Needed: one blade of a two-blade drone propeller that turns clockwise seen from above. 800,000 a year.

- Radius from the motor axis to the tip: 117 mm.
- It swings on a 3 mm pin, 10.5 mm from the motor axis, between two jaws 3.2 mm apart. It must fold at least 65° each way; the hub's middle block ends 4.4 mm from the axis.
- A wave washer, 6 mm across and 0.5 mm high when working, sits under the root and gives it friction.
- Two blades together lift 2.35 N at 5,000 rpm and at most 8 N; top speed is 9,000 rpm.
- The outer end, from radius 107 mm at the leading edge to about 112 mm at the trailing edge, is soft TPU moulded on afterwards. It must not fly off.
- Outdoors, -10 to 40 °C.

At 9,000 rpm a blade of about 4.4 g, centred 55 mm out, pulls 0.0044 × 0.055 × 942² = 215 N on its pin. The root is a 9.4 mm disc, 3 mm thick, with a 3.2 mm hole; across the hole that is about 12 MPa. Lift bends the blade too: 4 N, about 67 mm beyond the jaws' edge, makes 270 N mm. The neck there is some 11 mm wide and 2.35 mm thick at most, with a section modulus of about 6 mm³, so it takes 45 MPa, or about 55 MPa with the pull. Glass-filled nylon, which breaks at about 100 MPa when moist, suits this, with the gate at the root so that the fibres run along the blade.

A recess 0.3 mm deep under the root, with the 0.2 mm play between the jaws, gives the wave washer its 0.5 mm.

Seen from above, the chord grows to 29.4 mm at radius 43 mm and falls to 11 mm at the tip, where speed is highest. The blade angle is 14° over the middle and 10.5° at the tip. Thickness runs from 2.4 to 1.4 mm, with edges of 0.85 mm that fill in the mould. Lift at 5,000 rpm needs testing.

For the soft end, a thin tongue runs out to 115.6 mm with three 1.6 mm holes. The TPU flows through them, which locks it against the outward pull. The tongue lies bare in the blade's upper face, so with straight holes only the bond would keep the TPU from peeling off downward. Each hole therefore widens to 2.4 mm at the upper face, over a depth of about 0.5 mm, so that the TPU in it gets a head. The head's floor follows the slope of the blade, which leaves 0.5 mm of tongue under it all round.

The model, in build123d:

```python
"""Blade CW. The origin is on the pin's axis, halfway up the root; x runs out along the blade, z up, and the motor axis is at x = -10.5."""

import math
from functools import cache
from build123d import *

DRAFT = 1.0
PLAY = 0.2
ROTOR_Z = 19
PIVOT_X = 10.5
ROOT_T = 3
ROOT_R = 4.7
BLADE_PIN_D = 3
BLADE_WAVE = (3.2, 6, 0.5)
BLADE_ROWS = [(13.5, -3.3, 3.3, 0, 2.4, 0), (17.5, -8.2, 8, 4, 2.3, 0.3), (22, -10.8, 12, 9, 2.2, 0.9), (28, -12, 14.8, 13, 2.0, 1.4), (35, -12.7, 16.3, 14, 1.8, 1.2), (43, -12.8, 16.6, 14, 1.7, 0.8),
              (54, -12.3, 15.4, 14, 1.6, 0.3), (68, -11.2, 13.1, 14, 1.5, -0.1), (84, -9.9, 10.3, 13.5, 1.4, -0.3), (100, -8.4, 7.4, 12, 1.4, -0.3), (117, -6.8, 4.2, 10.5, 1.4, -0.2)]
BLADE_EDGE = 0.85
BLADE_CAMBER = 0.035
TIP_JOINT = [(107, -14), (107.5, -4), (111.5, -1), (113, 12)]
TIP_TONGUE, TIP_TONGUE_LOW = [(105, -6.1), (115.6, -5.3), (115.6, 1.2), (105, 2.4)], -0.2
TIP_STUDS, TIP_STUD_D = [(110.2, -3.8), (113.6, -3.5), (113.6, -0.5)], 1.6
TIP_HEAD_D, TIP_HEAD_LOW = 2.4, 0.3  # the studs' heads, from this height above the camber line to the upper face
ADD, CUT, KEEP = Mode.ADD, Mode.SUBTRACT, Mode.INTERSECT
SIDES = (1, -1)


def slope(height, angle=DRAFT):
    return abs(height) * math.tan(math.radians(angle))


def outline(points, blend=0.0, inset=0.0):
    """A polygon, moved in by inset, whose corners are rounded over the length blend."""
    corners = [Vector(*p) for p in points]
    if sum(a.cross(b).Z for a, b in zip(corners, corners[1:] + corners[:1])) < 0:
        corners.reverse()
    turns = []
    for before, corner, after in zip(corners[-1:] + corners, corners, corners[1:] + corners[:1]):
        into, out = (corner - before).normalized(), (after - corner).normalized()
        half = math.atan2(into.cross(out).Z, into.dot(out)) / 2
        inward = Vector(0, 0, 1).cross(into + out).normalized()
        corner = corner + inward * (inset / math.cos(half))
        run = max(blend - inset * math.tan(half), blend / 4) if blend else 0
        turns.append((corner - into * run, corner + inward * (run * math.tan(half / 2)), corner + out * run))
    edges = []
    for turn, following in zip(turns, turns[1:] + turns[:1]):
        edges += [Edge.make_three_point_arc(*turn)] if blend else []
        edges.append(Edge.make_line(turn[2], following[0]))
    return Face(Wire(edges))


def prism(points, z0, z1, blend=0.0, draft=DRAFT, inset=0.0, on=Plane.XY, mode=ADD):
    """An outline at z0, drawn to z1 and narrowing by the draft."""
    if not draft:
        return extrude(on.offset(z0) * outline(points, blend, inset), z1 - z0, dir=on.z_dir, mode=mode)
    return loft([on.offset(z0) * outline(points, blend, inset), on.offset(z1) * outline(points, blend, inset + slope(z1 - z0, draft))], ruled=True, mode=mode)


def post(d, z0, z1, at=(0, 0), draft=0.0, on=Plane.XY, mode=ADD):
    """A round boss or hole of diameter d at z0, narrowing toward z1 by the draft; at is one place or a list of them."""
    height = abs(z1 - z0)
    tool = Solid.make_cone(d / 2, d / 2 - slope(height, draft), height) if draft else Solid.make_cylinder(d / 2, height)
    feet = [Plane(on.from_local_coords((x, y, z0)), x_dir=on.x_dir, z_dir=on.z_dir * math.copysign(1, z1 - z0)) for x, y in (at if isinstance(at, list) else [at])]
    return add([foot * tool for foot in feet], mode=mode)


def bore(d, z0, z1, at=(0, 0), draft=0.0, on=Plane.XY):
    return post(d, z0, z1, at, draft, on, CUT)


def turned(profile, at=(0, 0), mode=ADD):
    """A profile of (radius, z) revolved about the upright through at."""
    return revolve(Pos(*at) * (Plane.XZ * outline(profile)), Axis((*at, 0), (0, 0, 1)), mode=mode)


def barrel(r, z0, waist, z1, at=(0, 0), edge=0.0):
    """A drum that is widest at the parting."""
    low = r - slope(waist - z0)
    turned([(0, z0), *([(low - edge, z0)] if edge else []), (low, z0 + edge), (r, waist), (r - slope(z1 - waist), z1), (0, z1)], at)


JAW_LOW = ROTOR_Z - ROOT_T / 2 - PLAY


def camber_point(row, share, rise=0.0):
    """The point at that share of a blade section's chord, rise above its camber line."""
    radius, lead, trail, angle, _, height = row
    y = lead + (trail - lead) * share
    camber = BLADE_CAMBER * (trail - lead) * min(angle / 10, 1) * 4 * share * (1 - share)
    return Vector(radius - PIVOT_X, y, ((lead + trail) / 2 - y) * math.tan(math.radians(angle)) + height + camber + rise)


@cache
def blade_skin():
    """The aerofoil of a blade that turns clockwise seen from above."""
    sections = []
    for row in BLADE_ROWS:
        top, bottom = ([camber_point(row, share, way * (BLADE_EDGE + (row[4] - BLADE_EDGE) * full) / 2) for share, full in ((0, 0), (0.3, 1), (0.65, 0.75), (1, 0))] for way in SIDES)
        curves = [Edge.make_spline(points, parameters=[0, 0.3, 0.65, 1]) for points in (top, bottom)]
        sections.append(Face(Wire([curves[0], Edge.make_line(top[-1], bottom[-1]), curves[1], Edge.make_line(bottom[0], top[0])])))
    with BuildPart(mode=Mode.PRIVATE) as skin:
        loft(sections)
    return skin.part


def over_camber(rise, mode=ADD):
    """The room over the outer blade, from rise above its camber line."""
    sections = []
    for row in BLADE_ROWS[-2:]:
        line = [camber_point(row, share, rise) for share in (-0.1, 0.5, 1.1)]
        corners = [line[-1], line[-1] + Vector(0, 0, 5), line[0] + Vector(0, 0, 5), line[0]]
        sections.append(Face(Wire([Edge.make_three_point_arc(*line), *map(Edge.make_line, corners, corners[1:])])))
    return loft(sections, ruled=True, mode=mode)


@cache
def tip_room():
    """Where the soft tip lies: beyond the joint, round and through a perforated tongue of the blade's upper half."""
    along = lambda points: [(r - PIVOT_X, y) for r, y in points]
    with BuildPart(mode=Mode.PRIVATE) as room:
        prism(along([*TIP_JOINT, (130, 12), (130, -14)]), -8, 8, 1.8, 0)
        with BuildPart(mode=CUT):
            prism(along(TIP_TONGUE), -8, 8, 1, 0)
            over_camber(TIP_TONGUE_LOW, KEEP)
            bore(TIP_STUD_D, -8, 8, along(TIP_STUDS))
            with BuildPart(mode=CUT):  # heads that keep the soft tip from peeling off downward
                post(TIP_HEAD_D, -8, 8, along(TIP_STUDS))
                over_camber(TIP_HEAD_LOW, KEEP)
    return room.part


@cache
def make_blade_cw():
    with BuildPart() as part:
        add(blade_skin())
        add(tip_room(), mode=CUT)
        barrel(ROOT_R, -ROOT_T / 2, 0, ROOT_T / 2)
        bore(BLADE_PIN_D + PLAY, -ROOT_T, ROOT_T)
        bore(BLADE_WAVE[1] + 0.4, -ROOT_T, JAW_LOW - ROTOR_Z + BLADE_WAVE[2])  # seat of the wave washer
    return part.part


result = make_blade_cw()
```
